Please design the housing that encloses a fan, holds its motor unit and sends the damp exhaust up into a turret. Circuit boards lie just outside.

Heights are from the chamber lid's face below.
- Lid: a foam ring on it, 73 to 80 mm across, is to be squeezed from 1.5 to 1.0 mm. Lugs stand 40.3 mm from the axis. Four screw posts, tops at 1.0, stand at 44.5 mm and 80°, 135°, 260° and 315°. They and the motor plate's posts take 2.9 mm tapping screws.
- Inlet: 21 mm wide.
- Impeller: 66 across, up to 8.5.
- Motor plate: 67 across, top at 12.5. Its three posts, 6 across, end at 18.2, 27.3 mm out at 0°, 120° and 240°. The motor, 164 g and 35.8 across, stands on it up to 62.5.
- Turret: inside 65 across at its foot, height 23, narrowing slightly upward. Two motor leads of 1.6 mm must get out at 180°.

60,000 a year.

The hood is an ABS moulding about 2 mm thick, open below, so that it comes straight off its core. Its outer face fits between the lid's lugs with 0.1 mm of room, which centres the fan over its inlet. Four ears take the screws that squeeze the foam.

Air climbs between the plate's edge and a wall 38 mm from the axis, then leaves through a neck round the motor. The neck is 44 mm wide inside at its top. Less the motor, that leaves π(22² - 17.9²) = 510 mm², more than the inlet's 346, so it does not choke the fan.

A second rim rises to 27.5, which is 4.5 mm inside the turret's foot. Exhaust and spray would have to turn back down through a narrow gap to reach the boards. A notch in this rim lets the motor's leads out.

The rim does not stop all water. What runs down the turret's own wall drips on the hood's shoulder outside the rim, and the notch's floor, at 20.3, is 2.7 mm below the turret's foot, so left empty it would open straight toward the boards. Once the leads lie in the notch, hot-melt glue therefore fills it round them up to the rim's top. The glue is kept flush with the rim's outer face, because the turret then comes down over it with less than 0.8 mm of room. Against the drips, the boards' designer is asked for about 0.05 mm of protective varnish on the boards, clear of the plugs' contacts and of the openings in the buzzer and the pressure sensor. The contacts stay bare inside their plugs, which shed drips but are not sealed. The model shows the notch without its glue. Shallow seats in the roof centre the motor plate's posts.

The model, in FreeCAD:

```python
"""Fan hood, the right way up. The lid's face, from which the brief takes its heights, is at z = 45."""

import math
import FreeCAD as App
import Part
from FreeCAD import Vector

WALL = 2
DRAFT = 0.7
CLEAR = 3.3
BOSS = 6
VANE_Z = 62.6
HOOD_R, HOOD_Z, HOOD_TOP_Z, NECK_R, NECK_Z, RIM_R, RIM_Z = 38, 46, 64.5, 22.2, 80, 31.7, 72.5
POST_SEAT = 0.6


def polar(r, angle, x=0):
    return x + r * math.cos(math.radians(angle)), r * math.sin(math.radians(angle))


def both_ends(points):
    return [*points, *[(-x, -y) for x, y in points]]


HOOD_SCREWS = both_ends([polar(44.5, 80), polar(44.5, 135)])
PLATE_SCREWS = [polar(27.3, a) for a in (0, 120, 240)]


def outline(corners):
    """A closed face in the XZ plane through (r, z) or (r, z, corner radius)."""
    points = [Vector(c[0], 0, c[1]) for c in corners]
    spans = []
    for i, corner in enumerate(corners):
        p = points[i]
        if len(corner) == 2:
            spans.append([p])
            continue
        radius = corner[2]
        before = (points[i - 1] - p).normalize()
        after = (points[(i + 1) % len(points)] - p).normalize()
        half = before.getAngle(after) / 2
        setback = radius / math.tan(half)
        middle = (before + after).normalize() * (radius / math.sin(half) - radius)
        spans.append([p + before * setback, p + middle, p + after * setback])
    edges = []
    for i, span in enumerate(spans):
        edges.append(Part.LineSegment(spans[i - 1][-1], span[0]).toShape())
        if len(span) == 3:
            edges.append(Part.Arc(*span).toShape())
    return Part.Face(Part.Wire(edges))


def turned(corners):
    """A section (r, z) revolved about z."""
    return outline(corners).revolve(Vector(0, 0, 0), Vector(0, 0, 1), 360)


def pin(d, z0, z1, draft=DRAFT):
    """A boss or core pin, d across at z0, that narrows toward z1."""
    if not draft:
        return Part.makeCylinder(d / 2, z1 - z0, Vector(0, 0, z0))
    return Part.makeCone(d / 2, d / 2 - (z1 - z0) * math.tan(math.radians(draft)), z1 - z0, Vector(0, 0, z0))


def pocket(x0, x1, y0, y1, z0, z1, draft=DRAFT):
    """A pocket, x0..x1 by y0..y1 at z0, that narrows down toward z1."""
    t = (z0 - z1) * math.tan(math.radians(draft))
    # a wedge narrows along y, so it is turned to point down
    wedge = Part.makeWedge(x0, -z0, y0, y0 + t, x0 + t, x1, -z1, y1, y1 - t, x1 - t)
    return wedge.rotated(Vector(0, 0, 0), Vector(1, 0, 0), -90)


# its rim stands up inside the turret, and turns exhaust and spray back from the boards
hood = turned([(HOOD_R, HOOD_Z), (HOOD_R + 2.2, HOOD_Z), (HOOD_R + 1.9, 58, 3), (33.6, HOOD_TOP_Z, 3),
               (RIM_R + 0.1, HOOD_TOP_Z), (RIM_R, RIM_Z - 1), (RIM_R - 0.6, RIM_Z), (RIM_R - 1.2, RIM_Z),
               (RIM_R - 1.3, HOOD_TOP_Z), (NECK_R + 1.8, HOOD_TOP_Z, 0.4), (NECK_R + 1.4, NECK_Z), (NECK_R - 0.2, NECK_Z),
               (NECK_R, VANE_Z, 2), (32.8, VANE_Z, 1.5), (HOOD_R - 0.2, 57.2, 1.5)])
hood = hood.cut(pocket(-RIM_R - 1, 2 - RIM_R, -1.85, 1.85, RIM_Z + 1, HOOD_TOP_Z + 0.8))  # notch for the motor's leads; glue fills it

ears = []
for x, y in HOOD_SCREWS:
    ear = Part.makeBox(math.hypot(x, y) + 3.6 - (HOOD_R + 1), 7.2, WALL, Vector(HOOD_R + 1, -3.6, HOOD_Z))
    upright = [e for e in ear.Edges if e.BoundBox.ZLength > WALL / 2]
    ear = ear.makeFillet(1, upright)
    ears.append(ear.rotated(Vector(0, 0, 0), Vector(0, 0, 1), math.degrees(math.atan2(y, x))))
hood = hood.fuse(ears).removeSplitter()

cuts = [pin(CLEAR, HOOD_Z, HOOD_Z + WALL, 0).translated(Vector(x, y, 0)) for x, y in HOOD_SCREWS]
hood = hood.cut(cuts)
for x, y in PLATE_SCREWS:  # the motor plate's posts are centred in seats
    hood = hood.cut(pin(BOSS + 0.2, VANE_Z - 0.2, VANE_Z + POST_SEAT, 3).translated(Vector(x, y, 0)))
    hood = hood.cut(pin(CLEAR, VANE_Z, HOOD_TOP_Z, 0).translated(Vector(x, y, 0)))

result = hood.removeSplitter()
Part.show(result)
```
